A 17 kg petrol engine stands on the 4 mm steel top of a mower deck and shakes it at 47 Hz, close to the bare plate's own frequency; this piece stiffens the plate across the machine, once 124 mm ahead of the crankshaft and once 90 mm behind it. The plate reaches at least 254 mm to each side of the middle at both places and can be slotted, and the engine's cooling fins hang 40 mm above it at the front place. Heat, wet clippings and vibration are constant, and 1,000 are needed a year.

Height is what stiffens a plate, and the fins allow less than 40 mm of it. A flat strip of S235 on edge, 4 thick and 36 high, has a second moment of 4 × 36³ / 12 = 15,550 mm⁴. A 100 mm wide strip of the deck has 533. With both ribs the first mode is estimated at 85 Hz, clear of 47. But a single-cylinder engine also shakes, more weakly, at twice its speed, and those 94 Hz lie only a tenth above that mode. A running test has to confirm the estimate and show that the deck stays quiet at both.

One laser-cut shape serves both places. It is 500 long, which stays 4 mm inside the narrower edge. The full height runs 202 to each side of the middle and then slopes down to 10 at the ends, where less bending is left to carry.

Two tabs, 24 wide and 3.5 deep, stand 150 from the middle. They drop into slots in the deck and hold the rib upright and in place for welding, and they end short of the plate's lower face. The rib is powder coated with the deck.

CAD program (FreeCAD, mm):

```python
"""Deck rib. One ahead of the engine's feet and one behind them raise the top's first mode to an estimated 85 Hz, clear of the engine's 47.

It is drawn lying flat: x runs across the machine from its middle, y up from the deck's top, and z through the thickness.
"""

import FreeCAD as App
import Part
from FreeCAD import Vector

PLATE = 4
LEVER = 6
TAB_L = PLATE - 0.5
ARM_Y = 211  # inner face of the deck lift's arms, from the machine's middle
PIN_BUSH_FLANGE = 1
LUG_PLAY = 1  # between a lift arm and the deck's lug beside it
LUG_Y = ARM_Y - 2 * PIN_BUSH_FLANGE - LUG_PLAY - LEVER  # inner face of the lugs by which the deck hangs
DECK_TAB = 24
RIB_H = 36
RIB_HALF = 250
RIB_TAB_Y = 150

land = 10
outline = [(-RIB_HALF, 0), (RIB_HALF, 0), (RIB_HALF, land), (LUG_Y, RIB_H), (-LUG_Y, RIB_H), (-RIB_HALF, land)]
points = [Vector(x, y, 0) for x, y in outline]
rib = Part.Face(Part.makePolygon(points + points[:1])).extrude(Vector(0, 0, PLATE))
tabs = [
    Part.makeBox(DECK_TAB, TAB_L, PLATE, Vector(x - DECK_TAB / 2, -TAB_L, 0))
    for x in (-RIB_TAB_Y, RIB_TAB_Y)
]
rib = rib.multiFuse(tabs).removeSplitter()

result = rib
Part.show(result)
```
